- Links a hip drive to the thigh's frame, which lies further inward. One piece must fit either leg; 2 a year.
- Datum: hip axis; x outward from the body's middle, y back, z up.
- Drive housing: face x 245, spigot Ø98 to x 271.5, twelve M4 threads on Ø108. Stop dowels, 6 mm, on Ø108 at −150° ± 5.5° or −30° ± 5.5°, 6.5 mm proud.
- An encoder lead leaves the spigot straight down, between x 248 and 258, then bends outward.
- Thigh frame: face x 201.5, 56 mm wide, from z −66 down. M6 threads at y ±15, z −84 and −116; 6 mm dowels at y 0, same heights, 7 mm proud.
- The hip arm's ring, radius 61.5, turns between x 218 and 236.5.
- Motor leads run down outside it; a cable clip's M4 post stands at y 20, z −68.
- Load: 900 N upward, on a line at x −45 by the hip, as the leg slants in under the body; 150 N m about the axis.

Drive and thigh frame are 43.5 mm apart in x, and the arm's ring turns between them. The yoke therefore hangs from a 19 mm thick ring, passes below the arm at z −66 with 4.5 mm to spare, and only then steps inward.

The ring runs into a 56 mm neck on 25 mm radii. The load acts 300 mm inboard: 270 N m. In the line of the lead's slot and two screw holes, 47 × 19 mm remain, which gives 95 MPa. A 4 mm fillet eases the inward step.

The lower part is a pocketed box with 6 mm walls, 11 mm at the top, and an 8 mm floor that takes the M6 screws. Its outer side drops 19 mm at z −104, so that the leads pass over.

Holes for both stop positions and both clip posts let the same piece, turned round, serve the other leg. It is milled from a 7075 block.

CAD program (CadQuery, mm):

```python
"""Hip yoke."""

import math
import cadquery as cq

HIP_X = 215  # inner face of the hip drive
KNEE_X = 180  # inner face of the knee drive
LEFT, RIGHT = 1, -1
PITCH = {2: 0.4, 2.5: 0.45, 3: 0.5, 4: 0.7, 5: 0.8, 6: 1, 8: 1.25}
CLEAR = {2: 2.4, 2.5: 2.9, 3: 3.4, 4: 4.5, 5: 5.5, 6: 6.6, 8: 9}
DOWEL_D = 6
PLAY = 0.01  # added to the radius of the bore for the housing's spigot
RING_Z = (3, 21.5)
BOLT_R = 54
BONE_SCREWS = 12
HOUSING_R = 49
MOUNT_R = 58.5
BONE_RING_Z = (30, 49)  # ring and neck of the lower link
LEAD_SLOT = (6.5, 56)  # right through that ring, so that it passes over the read head's lead: width, reach
STOP_AT = {LEFT: -150, RIGHT: -30}
STOP_PIN_HALF = 5.5
YOKE_CLIP = (20, -68)
BONE_HALF = 28
BONE_X = tuple(KNEE_X + z for z in RING_Z)
YOKE_Z = (-130, -66)
YOKE_BLEND = 25  # from its ring into its neck
YOKE_FLOOR, YOKE_WALL, YOKE_FILLET, YOKE_STEP_Z = 8, 6, 4, -104  # the leads pass over its step
YOKE_SCREWS = [(y, z) for y in (-15, 15) for z in (-84, -116)]
YOKE_DOWELS = [(0, -84), (0, -116)]
COVER_R = 62.5


def polar(radius, degrees):
    return radius * math.cos(math.radians(degrees)), radius * math.sin(math.radians(degrees))


def side_plane(x):
    """Seen from the outer side: u is y, v is z."""
    return cq.Workplane("YZ", origin=(x, 0, 0))


def panel(x, u, v):
    """A rectangle between two values of u and two of v."""
    return side_plane(x).center((u[0] + u[1]) / 2, (v[0] + v[1]) / 2).rect(u[1] - u[0], v[1] - v[0])


STOP_PINS = [polar(BOLT_R, at + k * STOP_PIN_HALF) for at in STOP_AT.values() for k in (-1, 1)]

ring, across = tuple(HIP_X + z for z in BONE_RING_Z), (-BONE_HALF, BONE_HALF)
thick = ring[1] - ring[0]
floor = BONE_X[1] + YOKE_FLOOR
depth = ring[1] - BONE_X[1]

# ring and neck
neck = panel(BONE_X[1], across, (YOKE_Z[0], 0)).extrude(depth).edges("|X").edges("<Z").fillet(6)
yoke = (
    side_plane(BONE_X[1])
    .circle(MOUNT_R)
    .extrude(depth)
    .union(neck)
    .edges("|X")
    .edges(cq.selectors.BoxSelector((BONE_X[1], -BONE_HALF - 1, -MOUNT_R), (ring[1], BONE_HALF + 1, -1)))
    .fillet(YOKE_BLEND)
)

side = (
    cq.Workplane("XZ")
    .polyline([
        (BONE_X[1], YOKE_Z[0]),
        (BONE_X[1], YOKE_Z[1]),
        (ring[0], YOKE_Z[1]),
        (ring[0], MOUNT_R + 1),
        (ring[1], MOUNT_R + 1),
        (ring[1], YOKE_STEP_Z),
        (ring[0], YOKE_STEP_Z),
        (ring[0], YOKE_Z[0]),
    ])
    .close()
    .extrude(COVER_R, both=True)
    .edges("|Y")
    .edges(cq.selectors.NearestToPointSelector((ring[0], 0, YOKE_Z[1])))
    .fillet(YOKE_FILLET)
)
yoke = yoke.intersect(side)

pocket = (
    panel(floor, (YOKE_WALL - BONE_HALF, BONE_HALF - YOKE_WALL), (YOKE_Z[0] + YOKE_WALL, YOKE_Z[1] - 11))
    .extrude(ring[1] - floor)
    .edges("|X")
    .fillet(8.5)
)
yoke = yoke.cut(pocket)

# the seat for the drive's gear housing, with a lead-in
bore_r, lead_in = HOUSING_R + PLAY, 0.5
seat = (
    cq.Workplane("XZ")
    .polyline([
        (ring[0], 0),
        (ring[0], bore_r + lead_in),
        (ring[0] + lead_in, bore_r),
        (ring[1], bore_r),
        (ring[1], 0),
    ])
    .close()
    .revolve(360, (0, 0), (1, 0))
)
wide, reach = LEAD_SLOT
lead_slot = panel(ring[0], (-wide / 2, wide / 2), (-reach, 0)).extrude(thick).edges("|X").fillet(3)
yoke = yoke.cut(seat).cut(lead_slot)

# holes from the ring's outer face; the blind threads are drilled three pitches deeper
clips = [(s * YOKE_CLIP[0], YOKE_CLIP[1]) for s in (LEFT, RIGHT)]
outer = side_plane(ring[1])
yoke = (
    yoke.copyWorkplane(outer)
    .polarArray(BOLT_R, 180 / BONE_SCREWS, 360, BONE_SCREWS)
    .hole(CLEAR[4], thick)
    .copyWorkplane(outer)
    .pushPoints(STOP_PINS)
    .hole(DOWEL_D + 0.02, thick)
    .copyWorkplane(outer)
    .pushPoints(clips)
    .hole(4, 10)
    .copyWorkplane(outer)
    .pushPoints(clips)
    .hole(4 - PITCH[4], 10 + 3 * PITCH[4])
)

# holes through the pocket's floor
yoke = (
    yoke.copyWorkplane(side_plane(floor))
    .pushPoints(YOKE_SCREWS)
    .hole(CLEAR[6], YOKE_FLOOR)
    .copyWorkplane(side_plane(floor))
    .pushPoints(YOKE_DOWELS)
    .hole(DOWEL_D + 0.02, YOKE_FLOOR)
)

result = yoke
```
